On a toy's remote control, the thumb rests on this piece at the top of each control stick. Heights count from the point about which the stick tilts: the stick ends in a spigot 4.8 mm across, from a shoulder at 18.5 mm to its tip at 21.5 mm, and it tilts 25 degrees each way on two crossed axes. The remote's face has a raised rim round the stick, 12.8 mm in radius and 10.8 mm high, which must not be touched at any tilt. The thumb, often a child's and sometimes damp, pushes sideways and must not slip; 400,000 a year.

For grip I give the cap a diameter of 16.5 mm, a shallow dish 0.5 mm deep in the middle and 18 radial grooves round it. The top is at 24 mm. The skirt ends at 20.4 mm, and even with both axes fully tilted the cap stays more than 2 mm clear of the rim.

It is moulded in ABS and parted at the skirt's end. A solid cap would sink on its top face, so the inside is hollow between a central boss and a skirt just over 1 mm thick. The boss stands on the stick's shoulder, which takes the thumb's downward push.

Three crush ribs in the bore, each 0.1 mm into the spigot, take up what the mould varies, 0.05 mm a side. The bore is 4.9 mm, 0.1 mm wider than the spigot, so only the ribs grip: moulded small, it still measures 4.8 mm, and its wall doesn't squeeze the spigot. With a bore of 4.78 mm, 0.02 mm smaller than the spigot, the whole wall would grip, and one moulded small would be 0.12 mm too tight, 2.5% of its diameter, which can split the boss. The cap is pressed on with no glue or screw. A chamfer at the bore's mouth guides it.

The part in build123d (millimetres):

```python
"""Thumb cap."""

import math
from build123d import *

CRUSH = 0.1  # each side, on the ribs of the press fits: twice what a moulded bore varies
THUMB_D, THUMB_TOP, THUMB_SKIRT, THUMB_SEAT, THUMB_SPIGOT, THUMB_RIBS = 16.5, 24, 20.4, 18.5, 4.8, 18  # heights from the gimbal's centre


def crush_rib(face, mouth, end, crush=CRUSH):
    """A sharp rib in the wall of a socket, whose guest has its face at x = face. It rises from the mouth's side."""
    lead = mouth + math.copysign(0.8, end - mouth)
    rows = ((mouth, face + 0.1), (lead, face - crush), (end, face - crush))
    return Solid.make_loft([Wire.make_polygon([(face + 0.35, -0.5, z), (face + 0.35, 0.5, z), (tip, 0, z)]) for z, tip in rows], ruled=True)


r, dish, skirt, bore = THUMB_D / 2, 4.5, THUMB_SKIRT, THUMB_SPIGOT / 2 + CRUSH / 2  # a bore moulded small is still as wide as the spigot, so that only the ribs grip
with BuildPart() as cap:
    with BuildSketch(Plane.XZ):
        with BuildLine():
            TangentArc((0, THUMB_TOP - 0.5), (dish, THUMB_TOP), tangent=(1, 0))
            Line((dish, THUMB_TOP), (r - 0.8, THUMB_TOP - 0.6))
            TangentArc((r - 0.8, THUMB_TOP - 0.6), (r - 0.05, THUMB_TOP - 1.4), tangent=(1, -0.2))
            Polyline((r - 0.05, THUMB_TOP - 1.4), (r, skirt), (r - 1.1, skirt), (r - 1.2, THUMB_TOP - 2), (3.6, THUMB_TOP - 1.6), (3.5, THUMB_SEAT), (bore + 0.3, THUMB_SEAT), (bore, THUMB_SEAT + 0.3),
                     (bore, THUMB_SEAT + 3.3), (0, THUMB_SEAT + 3.3), (0, THUMB_TOP - 0.5))
        make_face()
    revolve(axis=Axis.Z)
    with PolarLocations(0, 3):
        add(crush_rib(THUMB_SPIGOT / 2, THUMB_SEAT + 0.3, THUMB_SEAT + 3.3))
    with PolarLocations(0, THUMB_RIBS, 10):
        add(Solid.extrude(Face(Wire.make_polygon([(dish + 0.2, -0.6, THUMB_TOP + 0.3), (dish + 0.2, 0.6, THUMB_TOP + 0.3), (dish + 0.2, 0, THUMB_TOP - 0.4)])), (4, 0, -0.9)), mode=Mode.SUBTRACT)

result = cap.part
```
